A mower's wheel has a foam-filled tyre that can only go on if one side of the rim comes off. This part is that side. Distances run from the tyre's middle towards it.

The rim offers three bosses, 7 mm across, on a 21 mm radius. Their faces are at 46, with 2.8 mm holes for 3.5 mm thread-forming screws.

The tyre's bead lies between 37 and 43. Its bore is 77.4 mm across, and it has a ring-shaped groove at 42.2 mm radius, 3.5 deep and open towards this part. Round the bead the tyre's side stands out to 44, which leaves a recess 88.4 mm across for this part's edge.

A hub cap, 56 mm across, sits in the part with its foot at 48 and its edge at 53. The cap's clip, 28 mm across, must pass through to the wheel's washer.

Side force on the tyre reaches 134 N. Stones, mud and frost are normal. Four per machine makes 8,000 a year.

Stones hit this face and three screws hold it, so it is PA6-GF30, injection moulded without slides.

A cylinder 78 mm across reaches in under the bead and stretches it by up to 0.3 mm in radius. A flange at 43, 88 mm across, closes over the bead, and a rib on it, 3.4 deep, fills the tyre's groove. To come off, the bead would have to shear past that rib. A side force of 134 N may pull at one point of the flange, 42 mm out, so the nearest screw sees up to 134 / 3 + 134 × 42 / (1.5 × 21) = 223 N. Of the 9.5 mm screw, 2 mm lies in the floor and 2.8 mm is its point. Over the 4.7 mm of full thread left, that is about 4.3 MPa of shear.

The middle is a 2 mm floor on the rim's bosses, from 46 to 48, with three screw holes and a 30 mm opening for the cap's clip. Round the floor stands a wall with 0.2 mm of room for the cap, rising to 53. From there the face slopes back to the flange, so stones glance off. The inside is hollowed to an even wall.

The gate sits on a flat sunk 0.5 mm into the flange's edge, so its stub doesn't stand proud beside the tyre.

The part in build123d (millimetres):

```python
"""Bead ring. The tyre's middle is at z = 0, and the brief's distances run towards -z: its 46 is z = -46."""

from math import cos, radians, sin, tan
from build123d import *

THIN_CORNER_R = 1.2
ROOT_R = 0.7
GATE_FLAT = 0.5  # sinks a gate's vestige below a rim that fits into another piece
CLEAR = {2.9: 3.3, 3: 3.4, 3.5: 4, 4: 4.5, 4.2: 4.8, 5: 5.5, 6: 6.6}
HUB_TO = -46
BEAD_R = 39
BEAD_OUT = 43
BEAD_W = 6
BEAD_RIB_R, BEAD_RIB_H = 42.2, 3.4
RIM_FLANGE_R = 44
RING_SCREW_R = 21
CAP_R = 28
CAP_EDGE = -53
RING_HOLE_R = 15


def slope(angle):
    return tan(radians(angle))


def circle_of(radius, count, start=45):
    return [(radius * cos(radians(start + 360 * k / count)), radius * sin(radians(start + 360 * k / count))) for k in range(count)]


def outline(*corners):
    """A polygon; a third number rounds that corner."""
    points = [c[:2] for c in corners]
    area = sum(a[0] * b[1] - a[1] * b[0] for a, b in zip(points, points[1:] + points[:1]))
    with BuildSketch() as sketch:
        Polygon(*(points if area > 0 else points[::-1]), align=None)
        for corner in corners:
            if len(corner) > 2:
                fillet(sketch.vertices().sort_by_distance((*corner[:2], 0))[0], corner[2])
    return sketch.face()


def along_y(face, y0, y1):
    """An x-z profile."""
    return Solid.extrude(Plane.XZ.offset(-y0) * face, (0, y1 - y0, 0))


def turned(*corners):
    """A radius-height profile, revolved about z."""
    return Solid.revolve(Plane.XZ * outline(*corners), 360, Axis.Z)


def pins(points, z0, z1, d, draft=0):
    """Round posts or holes, d across at z1 and widening by the draft towards z0."""
    height, planes = abs(z1 - z0), [Plane((x, y, z0), z_dir=(0, 0, z1 - z0)) for x, y in points]
    return [Solid.make_cone(d / 2 + height * slope(draft), d / 2, height, p) if draft else Solid.make_cylinder(d / 2, height, p) for p in planes]


RING_SCREWS = circle_of(RING_SCREW_R, 3, 90)


def bead_rib(side, grow=0):
    """The rib that locks a bead."""
    root, tip, half = side * (BEAD_OUT + 0.5), side * (BEAD_OUT - BEAD_RIB_H - grow), 0.6 + grow
    return turned((BEAD_RIB_R - half - 0.1, root), (BEAD_RIB_R + half + 0.1, root), (BEAD_RIB_R + half, tip), (BEAD_RIB_R - half, tip)).moved(Rot(0, 0, 20))


RING_FLOOR = HUB_TO - 2


def gate_flat(radius, parting):
    """What a flat takes off the +x side of a rim, with draft from the parting."""
    flat, low = radius - GATE_FLAT, parting - 8
    return along_y(outline((flat, parting), (radius + 1, parting), (radius + 1, low), (flat - 8 * slope(1), low)), -10, 10)


with BuildPart() as ring:
    add(turned((RING_HOLE_R, HUB_TO), (RING_HOLE_R, RING_FLOOR), (CAP_R + 0.2, RING_FLOOR), (CAP_R + 0.4, CAP_EDGE, 0.6), (39, -49.5, 14), (RIM_FLANGE_R, -45.5, 1.5), (RIM_FLANGE_R, -BEAD_OUT),
               (BEAD_RIB_R - 0.9, -BEAD_OUT), (BEAD_RIB_R - 1.2, -45.6, ROOT_R), (BEAD_R + 0.1, -46.4, ROOT_R), (BEAD_R - 0.2, BEAD_W - BEAD_OUT + 2), (BEAD_R - 2.3, BEAD_W - BEAD_OUT + 2),
               (BEAD_R - 2.6, -47.4, THIN_CORNER_R), (CAP_R + 3, -49.6, THIN_CORNER_R), (CAP_R + 2.8, HUB_TO)))
    add(bead_rib(-1))
    add([gate_flat(RIM_FLANGE_R, -BEAD_OUT), *pins(RING_SCREWS, RING_FLOOR, HUB_TO, CLEAR[3.5])], mode=Mode.SUBTRACT)

result = ring.part
```
